Seal the joint between a servo motor's metal rear bracket and its plastic cap against dust and water jets (IP65). Oil mist is likely outside, and inside it gets to about 90 °C.

From the shaft axis: the joint is a flat face, 60 mm square on the cap, with flats 39 mm wide and corners cut back to 30 mm from the axis. The bracket's cast sides taper, so its face is 0.23 mm smaller all round. A ring on the bracket, 53 mm across and 1.5 mm high, locates the cap. The cap's edge begins at 53.2 mm diameter and, over 21 mm at the middle of each side, at 55 mm across.

Eight M3 screws stand at (±16.3, ±26.8) and (±26.8, ±16.3). Four have heads 5.6 mm across lying in the joint. Round the other four the cap has feet 5.8 mm across, which hold the gap at 0.8 mm. The cap is plastic, so the force on it must stay low.

100,000 a year.

The land is narrow and winds past eight screws, which a round cord cannot follow. I press a flat shaped gasket in NBR, which stands oil and 90 °C. At 40 Shore A it is soft enough not to bow the cap.

It is 1 mm thick, so the 0.8 mm gap squeezes it by 20%. The feet set that, not the screwdriver.

The inner edge is 53.1 mm across and drops over the bracket's ring, which holds the gasket in place while the cap goes on. As cut, the outer edge lies 0.15 mm inside the cap's flats and at least 0.3 mm inside its corners. It overhangs the bracket's smaller flats by 0.08 mm, and the squeeze pushes it out a little more. A thin line of rubber shows there, but the land is still 29.77 − 27.5 = 2.3 mm wide.

Round each screw a cutout of 3.1 mm radius clears both the heads and the feet. The screws therefore stand outside the sealed line and need no seal of their own. The narrowest places are there: 31.4 − 3.1 − 26.6 = 1.7 mm of rubber.

The part in build123d (millimetres):

```python
"""Cap gasket."""

from build123d import *

SQUARE = 60
HALF = SQUARE / 2
FLAT_W = 39                         # each side between its two corner reliefs
LOBE_R = 3.2
LOBE_OUT, LOBE_SIDE = HALF - LOBE_R, FLAT_W / 2 - LOBE_R
TIE_AT = [(LOBE_SIDE, LOBE_OUT), (-LOBE_OUT, LOBE_SIDE), (-LOBE_SIDE, -LOBE_OUT), (LOBE_OUT, -LOBE_SIDE)]
CAP_SCREW_AT = [(y, x) for x, y in TIE_AT]
REGISTER_D = 53
GASKET_T = 1
GASKET_INSET = 0.3
HEAD_ROOM_R = 3.1
CUT = Mode.SUBTRACT


def lobe_cutouts(places, radius):
    """Takes a lobe away round the screw that stands in it."""
    size = 4 * LOBE_R
    shift = size / 2 - radius
    with BuildSketch() as cutouts:
        with Locations(*[(x + shift * x / abs(x), y + shift * y / abs(y)) for x, y in places]):
            RectangleRounded(size, size, radius)
    return cutouts.sketch


with BuildPart() as gasket:
    with BuildSketch():
        Circle(HALF - GASKET_INSET)
        for turn in (0, 90):
            Rectangle(SQUARE - GASKET_INSET, FLAT_W - 2 * LOBE_R, rotation=turn)
        Circle(REGISTER_D / 2 + 0.05, mode=CUT)
        add(lobe_cutouts(TIE_AT + CAP_SCREW_AT, HEAD_ROOM_R), mode=CUT)
    extrude(amount=GASKET_T)

result = gasket.part
```
